- Background: a sheet-steel tray and a hose carrier are screwed to the outside of a robot arm, and must stand a little off it.
- One of these parts goes on each M8 screw, between the arm and the sheet.
- Screw ends stick out up to 7 mm under the tray and must stay at least 2 mm clear of the arm.
- Some of the seats on the arm are round spot faces 22 mm across.
- Each screw is tightened to about 25 kN.
- Oil mist and damp; the part is not painted.
- Six per robot, 1,200 a year.

A plain ring is all that is needed, turned from 6061-T6 bar, which needs no coating against damp.

Its length is 10 mm. With screw ends up to 7 mm long under the tray, 3 mm stays free, more than the 2 mm asked. A longer one would only let the sheet work harder on its screws.

The outside is 20 mm, so it sits inside a 22 mm spot face without riding on the edge. The bore is 9 mm for the M8 screw.

That leaves π/4 x (20² - 9²) = 250 mm² of metal under the screw. At 25 kN it is pressed with 100 MPa, well below the alloy's yield of about 240 MPa, so the joint stays tight. Both ends are faced square.

The model, in FreeCAD:

```python
"""Spacer."""

import FreeCAD as App
import Part
from FreeCAD import Vector

SPACER = (20, 10)
CLEARANCE = {3: 3.4, 4: 4.5, 5: 5.5, 6: 6.6, 8: 9, 10: 11, 12: 13.5, 16: 17.5, 20: 22, 24: 26}

outer = Part.makeCylinder(SPACER[0] / 2, SPACER[1])
bore = Part.makeCylinder(CLEARANCE[8] / 2, SPACER[1] + 2, Vector(0, 0, -1))

result = outer.cut(bore)
Part.show(result)
```
